- Carries a weather-vane airplane on its stake and lets it turn in light wind.
- Heights are from the floor of the cup it stands in, z = 0. The cup is brass, with a flat floor and a 4 mm bore up to z = 24; the lowest 0.5 mm is 3.8 mm wide.
- The airplane's keel is an upright steel sheet, 0.8 mm thick, with a slot 4 mm wide. The slot opens downward at z = 25.5 and ends at z = 36.
- Load: 3 N of weight, and up to 340 N mm of tipping in a gust.
- The cup is greased, but rain reaches it.
- One per airplane, 3,000 a year.

Friction decides the lower end. A flat end would rub at about 1.3 mm radius: 0.15 × 3 × 1.3 = 0.6 N mm. I crown it to R8 over the middle 2.4 mm, so it touches the floor close to the axis. A cone then widens to full thickness at 1.2 mm height, which also clears the narrower bottom of the bore.

The rest is plain drawn 304 rod, 3.9 mm thick, so only one end needs turning. It leaves 0.1 mm of play in the bore; over 22.8 mm of guided length the airplane rocks by a quarter of a degree. The gust's moment gives 340 / 5.82 = 58 MPa.

At 36 mm long, the rod meets the end of the keel's slot, which sets its height for welding. The 10.5 mm inside the slot takes a seam on each side.

The part in CadQuery (millimetres):

```python
"""Swivel pin. Drawn rod with a crowned point on z = 0."""

from math import sqrt
import cadquery as cq

BUSH_BORE = 4
PIN_D = BUSH_BORE - 0.1
PIN_L = 36
CROWN_R = 8
POINT_D = 2.4
POINT_L = 1.2
CROWN_H = CROWN_R - sqrt(CROWN_R**2 - (POINT_D / 2)**2)

pin = (
    cq.Workplane("XZ")
    .threePointArc(
        (POINT_D / 4, CROWN_R - sqrt(CROWN_R**2 - (POINT_D / 4)**2)),
        (POINT_D / 2, CROWN_H),
    )
    .lineTo(PIN_D / 2, POINT_L)
    .lineTo(PIN_D / 2, PIN_L)
    .lineTo(0, PIN_L)
    .close()
    .revolve(360, (0, 0), (0, 1))
)

result = pin
```
